A jib's sloping brace has to end in a short level piece that passes its thrust into the upright bearing hub at the jib's tip. Take the hub's axis as datum: the hub is 80 mm in diameter. A 60 × 100 × 4 mm beam, on edge, runs level to the same hub, and this piece lies against its underside. The brace is a 50 mm square tube rising towards the hub at 23°. Its centreline reaches a level 25 mm below the beam's underside at a point 195 mm from the datum. The brace pushes with about 8 kN, and the hub bends this piece and the beam together with 2.46 kN m. The jib stands indoors in cement dust; 300 pieces a year.

Thrust comes in at 23° and must leave level, with welds to hub, beam and brace. The same 50 mm square section as the brace lets the two outlines meet all round, so I saw it from 50 × 50 × 3 hollow section in S235. About 8 kN on some 540 mm² is only 15 MPa; the hub's moment, shared with the beam, adds about 50 MPa at the underside.

The brace end is mitred at 11.5°, half the angle between the tubes; that gives both cuts the same outline. The other end is coped to a 40 mm radius, so it wraps the hub and can be welded along the curve instead of touching at one line.

Its centreline lies 25 mm below the beam, which puts its flat top against the beam's underside. Welding seals the tube and the brace into one space, so a 4 mm hole in the lower wall lets hot air out.

CAD program (FreeCAD, mm):

```python
"""Brace head. x runs from the axis of the hub at the jib's tip (the elbow) back to the brace; z = 0 is the tube's centreline."""

import math

import FreeCAD as App
import Part
from FreeCAD import Vector

VENT_D = 4  # in every tube that welding closes
JIB_REACH = 1550
BRACE, BRACE_SLOPE, BRACE_KINK_X = (50, 50, 3), 23, 1355
ELBOW_HUB_D = 80


def rounded_bar(wide, high, radius, start, length):
    """Bar along x with rounded long edges."""
    bar = Part.makeBox(length, wide, high, Vector(start, -wide / 2, -high / 2))
    return bar.makeFillet(radius, [e for e in bar.Edges if e.BoundBox.XLength > length / 2])


def hollow_section(section, start, length):
    """EN 10219 hollow section, along x."""
    wide, high, wall = section
    outside = rounded_bar(wide, high, 2 * wall, start, length)
    inside = rounded_bar(wide - 2 * wall, high - 2 * wall, wall, start, length)
    return outside.cut(inside)


def cope_start(section, boss_d):
    """How far from a boss's axis the side walls of a coped tube end."""
    return math.sqrt((boss_d / 2) ** 2 - (section[0] / 2 - section[2]) ** 2)


def vent_at(section, x):
    return Vector(x, 0, -section[1] / 2)


BRACE_HEAD_L = JIB_REACH - BRACE_KINK_X
BRACE_HEAD_START = cope_start(BRACE, ELBOW_HUB_D)

head = hollow_section(BRACE, BRACE_HEAD_START, BRACE_HEAD_L)

# mitre at the kink, halfway between the two slopes
wide, high = BRACE[:2]
lean = high * math.tan(math.radians(BRACE_SLOPE / 2))
side = Part.makePolygon([
    Vector(0, -wide, -high),
    Vector(BRACE_HEAD_L - lean, -wide, -high),
    Vector(BRACE_HEAD_L + lean, -wide, high),
    Vector(0, -wide, high),
    Vector(0, -wide, -high),
])
head = head.common(Part.Face(side).extrude(Vector(0, 2 * wide, 0)))

# cope around the hub, with the cylinder's seam turned away from the tube
hub = Part.makeCylinder(ELBOW_HUB_D / 2, 2 * high, Vector(0, 0, -high))
head = head.cut(hub.rotated(Vector(0, 0, 0), Vector(0, 0, 1), 180))

vent = vent_at(BRACE, BRACE_HEAD_L / 2) - Vector(0, 0, BRACE[2])
head = head.cut(Part.makeCylinder(VENT_D / 2, 3 * BRACE[2], vent))

result = head
Part.show(result)
```
